Links a robot's frame to the carrier of one wheel and its motor; a second arm runs parallel above it.

- Datum: inner pivot axis. The outer pivot axis is parallel to it, 62 mm away.
- Both ends sit between cheeks 52 mm apart.
- Pivots turn in plastic bushes, 10 mm outside, 5.5 long, with flanges 15 in diameter and 1 thick. They are pressed in from the outer sides.
- A shock stands on the outer pivot, midway between the cheeks. It is 20 mm wide at its seat and 19 at its spring, and rises 44 to 54 degrees from the arm, leaning back over it.
- Swing: 20 degrees below level to 3 above.
- Loads: 440 N of pull in a hard turn, and a share with the upper arm of 10 N m of twist about the arm's length at peak drive torque.
- Water and grit from the tyre.
- 1,200 a year.

Twist is the hard load, and the shock stands where a plain tube or box would go. I fold a channel from 2.5 mm sheet, 49.2 mm wide and 20 mm high: its flanges hold the bushes far apart, and its web joins them. With the two bush flanges it measures 51.2 mm, which leaves 0.8 mm between the cheeks.

From 35 mm out, the web opens into a fork 22 mm wide. That gives the shock 1 mm on each side, and the fork's root just clears the spring when the arm hangs lowest. Starting it further in would weaken the arm for nothing.

Stainless 304 needs no coat, so the bush seats can stay bare and true. They are drilled and reamed in line through both flanges after bending. The bends begin 6.5 mm above the pivots, 1.5 mm clear of the 10 mm seats, and the flange ends are rounded at 8.5 mm.

The part in CadQuery (millimetres):

```python
"""Lower arm."""

import cadquery as cq

ARM_L = 62
ARM_W, ARM_BEND_Z, ARM_EYE_R, ARM_GAP = 49.2, 6.5, 8.5, 22  # the bends begin so far above the pivots
LOWER_T = 2.5
LOWER_WEB = 35
BUSH_D = 10

thickness = LOWER_T
web = LOWER_WEB

top = ARM_BEND_Z + 2 * thickness
length = ARM_L + 2 * ARM_EYE_R
height = top + ARM_EYE_R

inside = (
    cq.Workplane("XY", origin=(0, -ARM_EYE_R, -ARM_EYE_R))
    .box(ARM_W - 2 * thickness, length, height - thickness, centered=(True, False, False))
    .edges("|Y and >Z")
    .fillet(thickness)
)
arm = (
    cq.Workplane("XY", origin=(0, -ARM_EYE_R, -ARM_EYE_R))
    .box(ARM_W, length, height, centered=(True, False, False))
    .edges("|Y and >Z")
    .fillet(2 * thickness)
    .cut(inside)
    .edges("|X and <Z")
    .fillet(ARM_EYE_R)
)

# the shock stands in this fork
fork = (
    cq.Workplane("XY")
    .center(0, web + ARM_L)
    .slot2D(2 * ARM_L, ARM_GAP, 90)
    .extrude(top)
)
bores = (
    cq.Workplane("YZ")
    .pushPoints([(0, 0), (ARM_L, 0)])
    .circle(BUSH_D / 2)  # H7
    .extrude(ARM_W, both=True)
)

result = arm.cut(fork).cut(bores)
```
